We need the cutting half of a pair of bypass pruning shears. Datum: pivot centre, shears latched; x to the jaws, y away from this lever's handle, z = 0 the shear plane, with this plate in front.

- Hook: concave counter-edge, radius 35 about (24.8, 27.1), tip at x = 57. Its stops run (-10.6, 11) to (-18.6, 6.3), met 2° past latched, and (-2, -8) to (3.9, -11.9), met 40° open.
- Bolt: 7.95 mm journal, head underside at z = 4.5.
- Spring: 8.8 mm inside, 11 outside, along y from (-28.3, -14.5).
- Latch: wire eyes 4 mm apart on a 3.5 mm rivet at (-40.5, -5.8); it swings back 55° and must stop there.
- Hand: 300 N at x = -100, through a grip centred on y = -18.

Sap and rain; owners resharpen it. Yearly need: 100,000.

The edge wants hardness and the bow wants toughness, so I forge the lever in O1 tool steel, temper it to 30 HRC and induction-harden only the part from heel to tip, to 58 HRC. The bow's peak stress is an estimated 510 MPa against a yield of about 800, to be tested.

The edge is convex, radius 28 mm at the heel and 43.5 mm beyond, so it crosses the concave hook progressively. A 14.5° bevel thins the blade, and a 23° bevel 0.9 mm wide backs the edge. Behind a 2 mm land the inner face is hollowed 0.2 mm, and from x = 13 the blade leans 0.05° toward the hook, so the edge bears first.

The plate is 4.5 mm thick with an 8 mm bore. The heel and rear shoulder are milled to meet the hook's stops. A 12 mm peg guides the spring. The latch's eyes straddle a 4 mm lug, and a rib on its back stops the latch.

CAD program (FreeCAD, mm):

```python
"""Blade lever."""

import FreeCAD as App
import Part
from FreeCAD import Vector
from math import cos, radians, sin, tan

OPEN = 40
DRAFT, EDGE_R = 7, 1.5
HALF = 5.5  # half the depth of a handle, and the hook's thickness
PLATE = 4.5  # the blade's thickness at the pivot
CLEAR = HALF + 1  # height that passes over a forging
RAMP, HEEL_LEAN = 55, 40  # from upright: where a bow falls to its plate, and the chamfer on the blade's heel
BOW_INSIDE = [(-19.6, 11.5, 10), (-26.5, 19.8, 6.5), (-40.2, 9.8, 16)]
TANG_OUTLINE = [(-124.6, 17.5, 11), (-137, 13.1, 2.9), (-139, 18.7, 2.9), (-125.4, 23.5, 17)]
BOW_OUTSIDE = [(-44.3, 16.2, 9), (-23.9, 31, 14.5)]
HANDLE = BOW_INSIDE + TANG_OUTLINE + BOW_OUTSIDE
LAND, RELIEF = 2, 0.2  # width that is left along each edge, and depth of the hollows
HOLLOW_W, HOLLOW_R = 8, 3  # the blade's hollow: its floor, and the radius on which it runs out
SET_X, SET_ANGLE = 13, 0.05  # from here the blade leans toward the hook, which springs it back
SET = App.Placement(Vector(0, 0, 0), App.Rotation(Vector(0, 1, 0), SET_ANGLE), Vector(SET_X, 0, 0))
HEEL = [(-11, 10.6), (-18.8, 5.6)]  # the milled face that ends the squeeze
BLADE = [(-8, -6.5, 8.5), (12.8, -16.3, 29), (45, -16.3, 38), (61, 5.4, 2.4),
         (36.5, 1.3, 60), (11.5, 10.2, 20), (-2.5, 8.2, 20), (-12.3, 11, 2.5), (-18.7, 7, 10)]  # before heel and edge are cut
EDGE_START, EDGE_HEADING = (5.4, -12), -30
EDGE_ARCS = [(28, 30), (43.5, 62)]  # radius, angle
BEVEL, EDGE_ANGLE, EDGE_W = 14.5, 23, 0.9  # the broad bevel, and the narrow one at the edge
FACET_AT, FACET_HEADING, FACET_ANGLE = (24.5, 0.8), 48, 8  # where the spine starts to thin
FACE = [(-24, -3.5), (-6, -19), (70, -30), (70, 20), (-24, 20)]  # the flat on the outside of the plate
HEEL_CHAMFER = [(-19, -8), (-18.5, 5.4), (-9, 11.6), (-9, 14), (-24, 14), (-24, -11)]
LUG = [(-46.8, -13, 1.2), (-44.6, -2, 3.5), (-37.2, -2, 3.5), (-36.4, -15, 1.2)]
LUG_T, LUG_R = 4, 0.6
REST, REST_H, REST_R = [LUG[0], (-44.7, -2.5, 1.2), (-41.5, -13, 1.2)], 4.2, 0.5  # a rib on the back of the lug parks the latch
HOOK_STOP = [(-4, -6.7), (8.7, -15.1)]  # the milled face that ends the opening
BACK_SHOULDER_Y = -6.5  # on the back of the blade lever
STOP_H = 2  # height of the heel's face, and of the hook's two stops
SPRING_X, SEAT_Y, SEAT_D, SEAT_DEPTH = -28.3, 14.5, 10.6, 5.5
PEG_D = 8.2
PEG_TIP_D = 6.4
BLADE_PEG = 12
BORE = 8
BORE_CHAMFER = 0.4
RIVET_AT = (-40.5, -5.8)
RIVET_HOLE = 3.6


def slope(angle):
    return tan(radians(angle))


def turned(point, angle):
    p, a = Vector(*point), radians(angle)
    return Vector(p.x * cos(a) - p.y * sin(a), p.x * sin(a) + p.y * cos(a), 0)


def arc(start, middle, end):
    return Part.Arc(start, middle, end).toShape()


def prism(points, along):
    """A polygon, extruded both ways."""
    corners = [p - along for p in points]
    return Part.Face(Part.makePolygon(corners + corners[:1])).extrude(along * 2)


def mirrored(body):
    return body.mirror(Vector(0, 0, 0), Vector(0, 0, 1))


def both_halves(body):
    return body.fuse(mirrored(body))


def outline(corners, z):
    """The wire through anticlockwise corners (x, y, radius), drawn in by the draft at height z."""
    inset = z * slope(DRAFT)
    arcs = []
    for i, (x, y, radius) in enumerate(corners):
        corner = Vector(x, y, z)
        back = (Vector(*corners[i - 1][:2], z) - corner).normalize()
        ahead = (Vector(*corners[(i + 1) % len(corners)][:2], z) - corner).normalize()
        half = back.getAngle(ahead) / 2
        inward = (back + ahead).normalize()
        centre = corner + inward * (radius / sin(half))
        convex = ahead.cross(back).z > 0
        scale = 1 - inset / radius if convex else 1 + inset / radius
        start, end = (centre + (corner + side * (radius / tan(half)) - centre) * scale for side in (back, ahead))
        middle = centre - inward * (radius * scale)
        arcs.append((start, middle, end))
    edges = []
    for i, points in enumerate(arcs):
        edges.append(arc(*points))
        edges.append(Part.makeLine(points[2], arcs[(i + 1) % len(arcs)][0]))
    return Part.Wire(edges)


def drafted(corners, half, radius):
    """The upper half of a body, drafted from the parting at z = 0, with a round edge."""
    body = Part.makeLoft([outline(corners, 0), outline(corners, half)], True, True)
    return body.makeFillet(radius, [e for e in body.Edges if e.BoundBox.ZMin > half - 0.01])


def recess(points, z, lean):
    """The room above a floor at z, whose walls lean outward."""
    height = CLEAR - z
    corners = [Vector(x, y, z) for x, y in points]
    floor = Part.makePolygon(corners + corners[:1])
    brim = floor.makeOffset2D(height * slope(lean), join=2).Wires[0].translated(Vector(0, 0, height))
    return Part.makeLoft([floor, brim], True, True)


def peg(length):
    """The spring's seat and peg on the hook lever's side."""
    rim = SEAT_Y + (SEAT_D - PEG_D) / 2 * slope(DRAFT)
    tip = SEAT_Y - length + PEG_TIP_D / 2 * slope(DRAFT)
    profile = Part.makePolygon([
        Vector(0, SEAT_Y - length, 0), Vector(PEG_TIP_D / 2, tip, 0), Vector(PEG_D / 2, SEAT_Y, 0),
        Vector(SEAT_D / 2, rim, 0), Vector(SEAT_D / 2, SEAT_Y + SEAT_DEPTH, 0), Vector(0, SEAT_Y + SEAT_DEPTH, 0),
        Vector(0, SEAT_Y - length, 0),
    ])
    body = Part.Face(profile).revolve(Vector(0, 0, 0), Vector(0, 1, 0), 360)
    tip_edges = [e for e in body.Edges if len(e.Vertexes) == 1 and abs(e.Vertexes[0].Y - tip) < 1e-4]
    return body.makeFillet(EDGE_R, tip_edges).translated(Vector(SPRING_X, 0, 0))


def cutting_edge(inward=0):
    """Five points along the two arcs of the cutting edge, from heel to tip."""
    (heel_r, heel_angle), (belly_r, belly_angle) = EDGE_ARCS
    heading = EDGE_HEADING + heel_angle
    heel_centre = Vector(*EDGE_START) + turned((0, heel_r), EDGE_HEADING)
    belly_centre = heel_centre + turned((0, belly_r - heel_r), heading)
    heel = [heel_centre + turned((0, inward - heel_r), EDGE_HEADING + a) for a in (0, heel_angle / 2, heel_angle)]
    belly = [belly_centre + turned((0, inward - belly_r), heading + a) for a in (belly_angle / 2, belly_angle)]
    return heel + belly


def half_round(start, end):
    """The anticlockwise half circle between two points."""
    return arc(start, (start + end) * 0.5 + turned((end - start) * 0.5, -90), end)


def blade_hollow():
    """The hollow behind the cutting edge, a slot along its arcs."""
    inward = LAND + (HOLLOW_R**2 - (HOLLOW_R - RELIEF) ** 2) ** 0.5 + HOLLOW_W / 2
    outer = cutting_edge(inward - HOLLOW_W / 2 - HOLLOW_R)
    inner = cutting_edge(inward + HOLLOW_W / 2 + HOLLOW_R)
    slot = Part.Wire([
        arc(outer[0], outer[1], outer[2]),
        arc(outer[2], outer[3], outer[4]),
        half_round(outer[4], inner[4]),
        arc(inner[4], inner[3], inner[2]),
        arc(inner[2], inner[1], inner[0]),
        half_round(inner[0], outer[0]),
    ])
    body = Part.Face(slot).extrude(Vector(0, 0, -CLEAR))
    body = body.makeFillet(HOLLOW_R, [e for e in body.Edges if e.BoundBox.ZMin > -0.01])
    return body.translated(Vector(0, 0, RELIEF))


def along_edge(section):
    """A section (inward from the cutting edge, z), swept from heel to tip."""
    across = turned((0, 1), EDGE_HEADING)
    corners = [Vector(*EDGE_START) + across * inward + Vector(0, 0, z) for inward, z in section]
    edge = cutting_edge()
    path = Part.Wire([arc(edge[0], edge[1], edge[2]), arc(edge[2], edge[3], edge[4])])
    return path.makePipeShell([Part.makePolygon(corners + corners[:1])], True, False, 1)


def bevel_height(inward):
    return EDGE_W * slope(EDGE_ANGLE) + (inward - EDGE_W) * slope(BEVEL)


def beside(line, distance):
    """A line's two points, moved to its right."""
    a, b = (Vector(*p) for p in line)
    return [p + turned((b - a).normalize(), -90) * distance for p in (a, b)]


def blade_joint():
    """Plan of the blade lever's joint face. Its second side is the shoulder that the hook's stop meets."""
    b, a = (turned(p, -OPEN) for p in HOOK_STOP)
    corner = b + (a - b) * ((BACK_SHOULDER_Y - b.y) / (a.y - b.y))
    return [Vector(-21, BACK_SHOULDER_Y, 0), corner, a, Vector(70, -30, 0), Vector(70, 20, 0), Vector(-21, 20, 0)]


# The blade lever before its joint face, heel, bevels and holes
blank = (
    both_halves(drafted([(x, -y, r) for x, y, r in HANDLE] + BLADE, HALF, EDGE_R))
    .cut(recess(FACE, PLATE, RAMP))
    .cut(recess(HEEL_CHAMFER, STOP_H, HEEL_LEAN))
    .fuse(both_halves(drafted(LUG[::-1], LUG_T / 2, LUG_R)))
    .fuse(mirrored(drafted(REST[::-1], REST_H, REST_R)))
    .fuse(peg(BLADE_PEG).rotated(Vector(SPRING_X, 0, 0), Vector(0, 0, 1), 180))
)

# The joint face with the blade's set, then the hollow behind the edge
below_set = prism(
    [Vector(-30, 0, -2 * CLEAR), Vector(80, 0, -2 * CLEAR), Vector(80, 0, (SET_X - 80) * slope(SET_ANGLE)),
     Vector(SET_X, 0, 0), Vector(-30, 0, 0)],
    Vector(0, 40, 0),
)
joint = prism(blade_joint(), Vector(0, 0, CLEAR)).common(below_set)
heel = prism([Vector(*p) for p in HEEL] + beside(HEEL, 3)[::-1], Vector(0, 0, CLEAR))
lever = blank.cut(joint).cut(blade_hollow()).cut(heel)

# Both bevels, then the facet that thins the spine
bevels = along_edge([(-8, -8 * slope(EDGE_ANGLE)), (EDGE_W, bevel_height(EDGE_W)), (20, bevel_height(20)), (-8, CLEAR)])
bevels.Placement = SET
facet = Part.makeBox(40, 30, CLEAR, Vector(-20, -15, 0))
facet.Placement = SET * App.Placement(
    Vector(*FACET_AT, PLATE),
    App.Rotation(Vector(0, 0, 1), FACET_HEADING) * App.Rotation(Vector(1, 0, 0), FACET_ANGLE),
)
lever = lever.cut(bevels).cut(facet)

bore = Part.makeCylinder(BORE / 2, 2 * CLEAR, Vector(0, 0, -CLEAR))
bore_chamfer = Part.makeCone(BORE / 2, BORE / 2 + BORE_CHAMFER, BORE_CHAMFER, Vector(0, 0, PLATE - BORE_CHAMFER))
rivet_hole = Part.makeCylinder(RIVET_HOLE / 2, 2 * CLEAR, Vector(*RIVET_AT, -CLEAR))

result = lever.cut(bore).cut(bore_chamfer).cut(rivet_hole).removeSplitter()
Part.show(result)
```
